The idler of a rubber track has a wheel on each side of a sliding carrier that could roll about its own length. If a stone lifts one wheel, the axle must not tilt far. A guard is wanted on each side wall of the beam below.

From the axle's normal centre, x forward and z up:

- the axle is 25.4 mm across, moves from x = -63 to +54, and rises or falls by up to 2.5 mm in normal running without touching;
- the wall's outer face is 88 mm from the middle plane; its top edge is at z = -34 and its front end at x = -25;
- a screw head at x = -99.4, z = 0, on the inner side, must stay within reach of a key;
- a knock of 1 kN on one wheel, 121 mm from the middle plane, must be held.

The wall is mild steel; 800 pieces a year.

The axle slides far but may hardly rise, which asks for a long slot, open in front so that the axle can enter. The slot is 31.4 mm high: 3 mm free above and below the axle. At 90 mm from the middle that limits the tilt to about 2 degrees. At the back the slot's round end lies at x = -78.7. The axle's rear comes to x = -75.7 when its centre is at x = -63; a slot that ended there would touch the axle, which then couldn't rise or fall by 2.5 mm. The 3 mm more put the round end's centre on the axle's, so that the axle has 3 mm free there too, and still leave over 13 mm of plate in front of the key's hole.

The knock sets up a couple between the two guards: 1,000 x 121 / 180 = 670 N on each. With the axle fully forward, the upper prong bears at most about 115 MPa, so 4.76 mm S355 is enough. The prongs taper from the root to 10 mm at the tip, as the bending does.

The plate is laser cut flat. Its lower part overlaps the beam's wall by 36 mm, for welding. A 14 mm hole at the screw lets a key through.

The part in CadQuery (millimetres):

```python
"""Idler fork. Welded on each side of the beam, behind the idler wheel. The axle runs clear in its slot, and a knock can't lift one wheel alone.
Drawn flat: x points forward, y up and z across the beam. The origin is the axle's normal centre, in the middle of the plate's thickness."""

import math
import cadquery as cq

PLATE = 4.76
BELT = 10
RIB_H = 20
WHEEL_R = 90
WHEEL_Z = RIB_H + BELT + WHEEL_R
WHEEL_XS = [-630 + 300 * k for k in range(5)]
IDLER_X, IDLER_Z = 770, 380
AXLE_D = 25.4
ARM = 205
ARM_ANGLES = (48, 48, 48, 48, 56)  # of the road wheels' arms, below the horizontal; the last one places the screw head
PIVOTS = [(x + ARM * math.cos(math.radians(a)), WHEEL_Z + ARM * math.sin(math.radians(a))) for x, a in zip(WHEEL_XS, ARM_ANGLES)]
BEAM_FRONT = 745
BEAM_TOP = 346
CRANK_X = PIVOTS[-1][0] - 14
SLACK, TAKE_UP = 55, 20  # the axle's carrier goes back to fit the track, and forward as the track stretches
RECOIL = 1


def outline(corners):
    """A plate with straight sides. A corner is ((x, y), radius)."""
    plate = cq.Workplane("XY").polyline([p for p, _ in corners]).close().extrude(PLATE / 2, both=True)
    for (x, y), radius in corners:
        plate = plate.edges(cq.selectors.NearestToPointSelector((x, y, 0))).fillet(radius)
    return plate


FORK_TIP = 60

back, crank, low, slot = -SLACK - RECOIL - AXLE_D / 2 - 1, CRANK_X - IDLER_X, BEAM_TOP - 36 - IDLER_Z, AXLE_D + 6
fork = outline([((crank - 6, low), 5), ((BEAM_FRONT - IDLER_X, low), 20), ((TAKE_UP, -33), 20), ((FORK_TIP, -26), 8), ((FORK_TIP, 26), 8), ((back - 16, 50), 30), ((crank - 24, 0), 30)])
# ends 3 mm behind the axle's rearmost place
fork = fork.cut(cq.Workplane("XY").center(back - 9 + ARM / 2, 0).slot2D(ARM, slot).extrude(PLATE, both=True))
# for a key to the screw head on the inner side
fork = fork.cut(cq.Workplane("XY").center(crank, 0).circle(7).extrude(PLATE, both=True))

result = fork
```
